This plate sits on a valve's platform, holds the lever at settings 15° apart over a quarter turn, stops it at both ends and keeps the stem from being blown out. Heights count from the platform's top: the plate may be let in 4 mm deep, the stem's 24.9 mm shoulder lies at −5 mm, its 17.9 mm head passes through, and the lever's metal hub starts at +30 mm. The lever's wall leaves a radius of 36.5 mm at the platform and 34.2 mm at +29 mm; a sliding latch with two teeth 15° apart enters from the lever's side, at 180° when shut, and draws back 5.8 mm, while a 50° wide lug, from 22.5 mm radius outward and above +5 mm, stands opposite and swings from 0 to 90°. Loads are 55 N m and 490 N upward; four 4.8 mm screws are available, and 8,000 plates are needed a year.

At 32 mm radius, 55 N m makes 1.7 kN on the teeth, too much to leave to screw friction. So the plate is a toothed cup whose notched outline continues down into a 4 mm floor, and the platform's seat can match it. I mould it in 30% glass-filled nylon, with teeth, cells and screw holes all along the pull.

Fourteen notches, 3.5 mm deep with 15° flanks, run round crests of 33.5 mm radius, which stays inside the lever's wall. The taper lets the latch seat without play. Where there are no notches, a 140° gap takes the 50° lug and leaves 90° of swing; its ends are the stops. The wall is 4 mm behind the notches, with four 3 mm ribs, each behind a notch. A central hub steadies the stem's head up to 29 mm, close under the lever. The floor's hole is under 19 mm, so it covers the 24.9 mm shoulder with a 1 mm gap.

The model, in CadQuery:

```python
"""Lock plate. Its floor lies in the platform, over the stem's shoulder, and its hub bears the stem close under the handle.
Heights here count from the pipe's axis, 175 mm below the platform's top."""

from math import atan2, cos, degrees, hypot, radians, sin, sqrt, tan
import cadquery as cq

RIB_DRAFT = 0.6
MOULDED_FIT = 0.2
RUN_FIT = 0.1
SEATED = 0.03
TRAVEL, STEPS = 90, 6
STEP = TRAVEL / STEPS
BODY_R = 143
PLATFORM_Z = 175
CREST_R, NOTCH_DEPTH, NOTCH_W, NOTCH_FLANK, TOOTH_CORNER, NOTCHES = 33.5, 3.5, 4.5, 15, 0.7, 14
PLATE_TOP, PLATE_WALL, PLATE_HUB_R, PLATE_RIBS = 204, 4, 13, 4
SCREW_HOLE = 5.3
SCREW_R = 19.5
ROOT_R, PLATE_Z = CREST_R - NOTCH_DEPTH, PLATFORM_Z - PLATE_WALL
HEAD_D = 18 - RUN_FIT
LUG_HALF = 25
LATCH_WALL = 3


def polar(r, angle):
    return r * cos(radians(angle)), r * sin(radians(angle))


def lean(height, angle=RIB_DRAFT):
    return height * tan(radians(angle))


def arc(centre, r, start, end):
    """The start, middle and end of an arc."""
    turns = [polar(r, angle) for angle in (start, (start + end) / 2, end)]
    return [(centre[0] + x, centre[1] + y) for x, y in turns]


def notch(middle, inset):
    """The points of a tapered notch with rounded corners, from crest to crest."""
    # the corner at the root is hollow, the one at the crest is full
    root_x = ROOT_R + TOOTH_CORNER
    root_y = NOTCH_W / 2 + lean(root_x - CREST_R, NOTCH_FLANK) - TOOTH_CORNER / cos(radians(NOTCH_FLANK))
    across = NOTCH_W / 2 * cos(radians(NOTCH_FLANK)) - CREST_R * sin(radians(NOTCH_FLANK)) + TOOTH_CORNER
    along = sqrt((CREST_R - TOOTH_CORNER) ** 2 - across**2)
    crest = polar(hypot(along, across), NOTCH_FLANK + degrees(atan2(across, along)))

    side = arc((root_x, root_y), TOOTH_CORNER + inset, 180, 90 + NOTCH_FLANK)
    side += arc(crest, TOOTH_CORNER - inset, NOTCH_FLANK - 90, degrees(atan2(crest[1], crest[0])))
    points = [(x, -y) for x, y in reversed(side)] + side
    return [polar(hypot(x, y), middle + degrees(atan2(y, x))) for x, y in points]


def plate_outline(z, inset=0):
    """Notches all round, but for the gap in which the handle's lug swings."""
    first = 180 + TRAVEL / 2 - (NOTCHES - 1) * STEP / 2
    start = notch(first, inset)[0]
    outline = cq.Workplane("XY", origin=(0, 0, z)).moveTo(*start)
    for i in range(NOTCHES):
        middle = first + i * STEP
        p = notch(middle, inset)
        if i:
            outline = outline.threePointArc(polar(CREST_R - inset, middle - STEP / 2), p[0])
        outline = (
            outline.threePointArc(p[1], p[2])
            .lineTo(*p[3])
            .threePointArc(p[4], p[5])
            .lineTo(*p[6])
            .threePointArc(p[7], p[8])
            .lineTo(*p[9])
            .threePointArc(p[10], p[11])
        )
    return outline.threePointArc(polar(CREST_R - inset, TRAVEL / 2), start).close().val()


def drafted(lower, upper):
    """A solid with leaning walls between two outlines."""
    return cq.Workplane(obj=cq.Solid.makeLoft([lower, upper], True))


def cone(z, r, top_r):
    """A round from z to the top of the plate."""
    return cq.Workplane(obj=cq.Solid.makeCone(r, top_r, PLATE_TOP - z, cq.Vector(0, 0, z)))


def wedge(middle, half, grown, slope):
    """A sector about the stem; grown moves its two sides outward, and slope moves them further up to the top."""
    x, y = polar(-grown / sin(radians(half)), middle)
    corners = [(0, 0), polar(BODY_R, middle - half), polar(BODY_R, middle + half)]
    sector = (
        cq.Workplane("XY", origin=(0, 0, PLATFORM_Z))
        .polyline([(x + cx, y + cy) for cx, cy in corners])
        .close()
        .val()
    )
    rise = cq.Vector(*polar(-slope / sin(radians(half)), middle), PLATE_TOP - PLATFORM_Z)
    return cq.Workplane(obj=cq.Solid.extrudeLinear(sector, [], rise))


def plate_room():
    """The cells in the lock plate, and the gap whose two ends are the stops."""
    gap = (TRAVEL / 2, TRAVEL / 2 + LUG_HALF)
    height = PLATE_TOP - PLATFORM_Z
    slope = lean(height)
    cell_r = ROOT_R - PLATE_WALL
    rib_start = PLATE_HUB_R / 2
    ribs = (
        cq.Workplane("XY", origin=(0, 0, PLATFORM_Z))
        .polarArray((rib_start + ROOT_R) / 2, 180 - TRAVEL / 4, TRAVEL / 2, PLATE_RIBS, fill=False)  # each rib backs a notch
        .rect(ROOT_R - rib_start, LATCH_WALL)
        .extrude(height, taper=RIB_DRAFT)
    )
    return (
        cone(PLATFORM_Z, cell_r, cell_r + slope)
        .cut(wedge(*gap, PLATE_WALL, -slope))
        .cut(ribs)
        .union(wedge(*gap, SEATED, slope))
        .cut(cone(PLATFORM_Z, PLATE_HUB_R, PLATE_HUB_R - slope))
    )


def plate_floor():
    """The part of the lock plate that lies in the platform."""
    return drafted(plate_outline(PLATE_Z, lean(PLATE_WALL)), plate_outline(PLATFORM_Z))


def plate_bore():
    mouth_r = (HEAD_D + MOULDED_FIT) / 2
    return cone(PLATE_Z, mouth_r + lean(PLATE_TOP - PLATE_Z), mouth_r)


screw_holes = (
    cq.Workplane("XY", origin=(0, 0, PLATE_Z))
    .polarArray(SCREW_R, 0, 360, 4)
    .circle(SCREW_HOLE / 2)
    .extrude(PLATE_TOP - PLATE_Z)
)

plate = (
    drafted(plate_outline(PLATFORM_Z), plate_outline(PLATE_TOP, lean(PLATE_TOP - PLATFORM_Z)))
    .cut(plate_room())
    .union(plate_floor())
    .cut(plate_bore())
    .cut(screw_holes)
)

result = plate
```
